Wanted: the piece that holds a wheel's gearmotor in a mower's side wall and steadies its shaft. Datum is the gearbox's front face, with z outward along the shaft.

The wall ends in a round collar, 42.6 mm bore and 50 mm outside, flush with z 0. Pilot holes for 4.2 mm screws lie at (±17, ±27). The gearbox is 42 mm across, with a pilot of 22 x 2 mm and four M3 threads on an 18 mm radius. Its shaft is 12 mm. It needs a 6901 bearing (12 x 24 x 6) near the wheel, and a 12 x 26 x 6 lip seal outside that. The wheel's hub starts at z 44 and the tyre's middle is at z 60.

In the worst case one wheel carries 118 N and turns with 8 N m. Mud and hose water must stay out of the gearbox's face. Two a machine, 40,000 a year.

The further out the bearing sits, the less the wheel overhangs. I run a tube out to z 41, just short of the hub, with the seal at its end and the bearing behind it at z 29 to 35. The overhang is then 28 mm.

If the gearbox holds the shaft at its face, the bearing carries 118 x 60 / 32 = 221 N. That bends the tube's root with about 3 MPa, which PA6-GF30 takes easily. Four webs stiffen it. The 8 N m loads each wall screw with about 63 N, on a flange 4 mm thick.

Both seats open outward and lie on one mould pin, so they are in line. The bearing's seat is 0.1 mm under size. The bore for the gearbox's pilot is left loose, because the bearing should centre the shaft, and two fits would fight. A groove inside the M3 screws takes an O-ring against the gearbox's face.

The model, in CadQuery:

```python
"""Motor mount. Carries the gearmotor on the side wall's collar, and its shaft in a bearing close to the wheel."""

import math
import cadquery as cq

DRAFT = 1.0
PIN_DRAFT = 0.6
PRESS, SEAL_PRESS = 0.05, 0.35  # the bearing is larger than its seat by twice the first, the rubber-cased seal by the second at its inner end
SCREW_CLEAR = 4.6
FACE_GLAND = (2.1, 1.15)
GEARBOX_PILOT, GEARBOX_SCREW_R, PILOT_RING = (22, 2), 18, 26  # an O-ring lies between pilot and screws
COLLAR_D = (42.6, 50)
MOUNT_T, MOUNT_L, MOUNT_SCREWS = 4, 41, [(17, 27), (17, -27)]
BEARING, WHEEL_SEAL = (12, 24, 6), (12, 26, 6)  # 6901 and its lip seal


def both(places):
    """Each place on the left, and its twin on the right."""
    return [(side * x, *rest) for x, *rest in places for side in (1, -1)]


def around(radius, count, start=0, at=(0, 0)):
    """Places evenly spaced on a circle."""
    return [(at[0] + radius * math.cos(a), at[1] + radius * math.sin(a)) for a in (math.radians(start + 360 * k / count) for k in range(count))]


def slope(degrees):
    return math.tan(math.radians(degrees))


def cone(d, z0, z1, draft=DRAFT, at=(0, 0)):
    """A pin, boss or hole that is d across at z0 and widens toward z1."""
    base, axis, high = cq.Vector(*at, z0), cq.Vector(0, 0, z1 - z0), abs(z1 - z0)
    if draft:
        solid = cq.Solid.makeCone(d / 2, d / 2 + high * slope(draft), high, base, axis)
    else:
        solid = cq.Solid.makeCylinder(d / 2, high, base, axis)
    return cq.Workplane(obj=solid)


def face_gland(bore, z0, z1):
    """The groove for an O-ring in a flat face, from its floor at z0."""
    return cone(bore - 0.3 + 2 * FACE_GLAND[0], z0, z1, 5).cut(cone(bore - 0.3, z1, z0, 5))


shoulder = MOUNT_L - WHEEL_SEAL[2] - BEARING[2]

plate = (
    cq.Sketch()
    .rect(2 * MOUNT_SCREWS[0][0] + 11, 2 * MOUNT_SCREWS[0][1] + 11)
    .vertices()
    .fillet(5.5)
    .reset()
    .circle(COLLAR_D[1] / 2 + 2)
    .clean()
)
mount = cq.Workplane("XY").placeSketch(plate).extrude(MOUNT_T, taper=DRAFT)
mount = mount.union(cone(WHEEL_SEAL[1] + 4, MOUNT_L, MOUNT_T - 1, PIN_DRAFT))

rib = (
    cq.Workplane("XY", origin=(0, 0, MOUNT_T - 1))
    .center((13.5 + 22) / 2, 0)
    .rect(22 - 13.5, 2 * 1.3)
    .workplane(offset=shoulder - (MOUNT_T - 1))
    .center((14.7 - 22) / 2, 0)
    .rect(14.7 - 13.5, 2 * 1)
    .loft(ruled=True)
)
for angle in (0, 90, 180, 270):
    mount = mount.union(rib.rotate((0, 0, 0), (0, 0, 1), angle))

mount = (
    mount
    .cut(cone(BEARING[1] - 2 * PRESS, shoulder, MOUNT_L, 0))
    .cut(cone(BEARING[1] - 2 * PRESS, shoulder + BEARING[2] - 0.8, shoulder + BEARING[2], 20))
    .cut(cone(WHEEL_SEAL[1] - SEAL_PRESS, MOUNT_L - WHEEL_SEAL[2], MOUNT_L))
    .cut(cone(BEARING[1] - 3.4, shoulder - 2.5, shoulder, 0))
    .cut(cone(GEARBOX_PILOT[0], shoulder - 2.5, 0))
    .cut(face_gland(PILOT_RING, FACE_GLAND[1], 0))
)
for place in both(MOUNT_SCREWS):
    mount = mount.cut(cone(SCREW_CLEAR, 0, MOUNT_T, at=place))
for place in around(GEARBOX_SCREW_R, 4, 45):
    mount = mount.cut(cone(3.3, 0, MOUNT_T, at=place))
    mount = mount.cut(cone(6.2, MOUNT_T, MOUNT_L, PIN_DRAFT, at=place))

result = mount
```
